In a piezo stage, two coil springs pull the table back against its actuator. Each needs an anchor that ties its far end to the frame; that makes 600 a year.

Measure from the frame's face along the spring's axis. The spring lies between 4 and 20 mm from that face. It is Ø7 outside, Ø4.2 inside, and presses 141 N away from the frame at the 20 mm end. From 0.5 to 4 mm stands the table's wall, with a Ø4.8 hole on the axis; it moves up to 0.15 mm and must not be touched. An M2 screw comes through the frame and projects 7.2 mm from its face.

The spring is 20.4 mm long when free and is laid in unpressed, together with the anchor; the screw then has to catch and draw both home. There is room for a radius of 4 mm round the axis, and 2 mm beyond the free spring's end. The finished preload must need no setting.

The anchor has to reach through the spring and stop hard on the frame, so that its length alone sets the preload. That makes it a headed sleeve, 20 mm from the head's shoulder to the seating end.

The shank is Ø3.8: 0.2 mm inside the spring all round and 0.5 mm clear of the table's hole. The head is Ø7 like the spring and 1.5 mm thick, which fits the 2 mm beyond the free spring. Two flats, 6 mm apart, let a gripper hold it while the screw turns.

M2 is tapped 8 mm deep, more than the screw's 7.2 mm. With the spring free the sleeve stands 4.4 mm off the frame, and the screw already has 2.8 mm of hold.

Brass C360 turns and taps cleanly at this depth. Its strength is ample: round the thread, 141 N on 8.2 mm² is 17 MPa. Thread and seating end are cut in one chucking, so the end is square to the screw.

The model, in CadQuery:

```python
"""Spring sleeve. The spring stands on z = 0; the tapped end seats on the frame."""

import math
import cadquery as cq

THREADS = {2: (1.6, 0.4), 3: (2.5, 0.5), 4: (3.3, 0.7)}  # thread: tap drill, pitch
M2_TAP = 4
M2_DRILL = 5.2
LEAD_IN = 0.3
EDGE = 0.2
SLIT = 0.5  # frame and table are milled apart, for want of wire EDM
TABLE_L = 59
NOTCH_DEPTH = 5
SPRING_D = 7
SPRING_L = 16
SPRING_WALL = 3.5
SLEEVE_D, SLEEVE_HEAD_T, SLEEVE_FLATS, SLEEVE_TAP, SLEEVE_DRILL = 3.8, 1.5, 6, 8, 9.2
TONGUE_Y = TABLE_L / 2 - NOTCH_DEPTH + SLIT
SPRING_END = TONGUE_Y - SLIT - SPRING_WALL
SPRING_Y = SPRING_END - SPRING_L
SLEEVE_L = TONGUE_Y - SPRING_Y


def tapped_hole(d=2, tapped=M2_TAP, drilled=M2_DRILL, mouth=None):
    """The room of a blind tapped hole, from z = 0 down."""
    core = THREADS[d][0] / 2
    point = core / math.tan(math.radians(59))
    rim = [(mouth / 2, 0), (d / 2, (d - mouth) / 2)] if mouth else [(d / 2, 0)]
    return (
        cq.Workplane("XZ")
        .polyline([(0, 0), *rim, (d / 2, -tapped), (core, -tapped), (core, -drilled), (0, -drilled - point)])
        .close()
        .revolve(360, (0, 0, 0), (0, 1, 0))
    )


sleeve = (
    cq.Workplane("XY")
    .circle(SLEEVE_D / 2)
    .extrude(SLEEVE_L)
    .faces(">Z")
    .edges()
    .chamfer(LEAD_IN)
    .union(cq.Workplane("XY").circle(SPRING_D / 2).extrude(-SLEEVE_HEAD_T))
    .intersect(cq.Workplane("XY").box(SLEEVE_FLATS, 2 * SPRING_D, 3 * SLEEVE_L))  # flats for a gripper
    .cut(tapped_hole(2, SLEEVE_TAP, SLEEVE_DRILL, 2 + 2 * EDGE).translate((0, 0, SLEEVE_L)))
)

result = sleeve
```
